- The part carries a toy puppy's head on its chest, and lets a child turn the head 30° each way against friction.
- Datum: neck axis where it meets the chest's flat deck; z up along the axis, x forward.
- Deck: free from x = -23 to 21.5 mm, and to each side 25 mm at x = -13, narrowing evenly to 20 mm at x = 10; its corners are rounded by 10 mm at the back and 12 mm at the front. The chest rises beyond both ends, and its shoulders rise beside the deck. It can be reached from below.
- Neck: its shoulder, 33.4 mm in diameter, rests at z = 7. Its journal, 20 mm in diameter, reaches down to z = 3.2.
- A plate under the journal fills z = 1.2 to 3.2. It is 27 mm in diameter, with a lug 6 mm wide that points backward and reaches 17 mm from the axis.
- A rubber ring, 20 x 2 mm, lies round the journal on that plate and should be squeezed by 10%.
- Friction is about 0.08 N m; at the ends of the turn a child will push harder.
- 100,000 a year, used indoors.

The rubber ring settles the height of the underside. Squeezed by 10% it is 1.8 mm thick, and it lies on a plate whose top is at z = 3.2, so the roof's underside must be at z = 5. With the neck's shoulder at z = 7, that gives a 2 mm roof, a good wall for an ABS moulding.

The journal turns in a 20.3 mm bore. Two ribs, 2.6 mm thick, hang from the roof beside the lug's path and start 13.6 mm from the axis, just outside the round plate. They stop the lug at 30° each way.

The outline is a rounded four-sided foot, wider at the back, and its sides lean in by 20°, so it leaves the mould easily. Three bosses take screws from under the deck, two behind and one in front, and nothing shows on top. Their pilots are 5.6 mm deep, which leaves 1.4 mm of skin above them.

CAD program (CadQuery, mm):

```python
"""Collar."""

import math
import cadquery as cq

NECK_RANGE = 30
WALL = 2
RIB_DRAFT = 0.6
BOSS_D = 4.8
PILOT_D = 1.8
COLLAR = [(9, 7.5, 12), (-13, 15, 9.5), (-13, -15, 9.5), (9, -7.5, 12)]  # its corners at the foot
COLLAR_H, COLLAR_SLOPE = 7, 20
COLLAR_SCREWS = [(-13, 15.5), (-13, -15.5), (16.5, 0)]
NECK_JOURNAL = (20, 3.8)


def polar(r, angle, about=(0, 0)):
    return (about[0] + r * math.cos(math.radians(angle)), about[1] + r * math.sin(math.radians(angle)))


def heading(a, b):
    return math.degrees(math.atan2(b[1] - a[1], b[0] - a[0]))


def slope(angle):
    return math.tan(math.radians(angle))


def outline(circles, inset=0):
    """A band that is laid anticlockwise round the circles."""
    pairs = list(zip(circles, [*circles[1:], circles[0]]))
    normals = [heading(a, b) - math.degrees(math.acos((a[2] - b[2]) / math.dist(a[:2], b[:2]))) for a, b in pairs]
    band = cq.Workplane("XY").moveTo(*polar(circles[0][2] - inset, normals[-1], circles[0]))
    for (a, b), before, after in zip(pairs, [normals[-1], *normals], normals):
        sweep = (after - before) % 360
        band = band.threePointArc(
            polar(a[2] - inset, before + sweep / 2, a), polar(a[2] - inset, after, a)
        ).lineTo(*polar(b[2] - inset, after, b))
    return band.close()


def collar_skin(inset=0, edge=0.8):
    """A drafted body on an outline, its top edge rounded; with inset, the same body so far under its skin."""
    body = outline(COLLAR, inset).extrude(COLLAR_H - inset, taper=COLLAR_SLOPE)
    if edge - inset > 0.2:
        body = body.faces(">Z").edges().fillet(edge - inset)
    return body


def rib(x0, x1, y0, y1, tip, root):
    """Drafted, widening from its tip up to its root."""
    grow = 2 * (root - tip) * slope(RIB_DRAFT)
    plane = cq.Plane(origin=((x0 + x1) / 2, (y0 + y1) / 2, root), xDir=(1, 0, 0), normal=(0, 0, -1))
    return cq.Workplane(plane).rect(x1 - x0 + grow, y1 - y0 + grow).extrude(root - tip, taper=RIB_DRAFT)


def at_screws(d, height, draft):
    """Round, of diameter d at the foot; draft widens it upward."""
    cone = cq.Solid.makeCone(d / 2, d / 2 + height * slope(draft), height)
    return cq.Workplane("XY").pushPoints(COLLAR_SCREWS).eachpoint(lambda loc: cone.moved(loc))


NECK_LUG, NECK_STOP_T = (17, 6), 2.6  # reach and width of the lug that ends the head's turn, and the thickness of its stops

bosses = at_screws(BOSS_D, 7, RIB_DRAFT)
pilots = at_screws(PILOT_D + 0.04, 5.6, -0.52)

cavity = collar_skin(WALL).cut(bosses)
for side in (1, -1):
    stop = (
        rib(-30, -13.6, -NECK_STOP_T / 2, NECK_STOP_T / 2, 1.3, 7)
        .translate((0, -side * (NECK_LUG[1] + NECK_STOP_T + 0.1) / 2, 0))
        .rotate((0, 0, 0), (0, 0, 1), side * NECK_RANGE)
    )
    cavity = cavity.cut(stop)

neck = cq.Workplane("XY").circle((NECK_JOURNAL[0] + 0.3) / 2).extrude(9)

result = collar_skin().cut(cavity).cut(neck).cut(pilots)
```
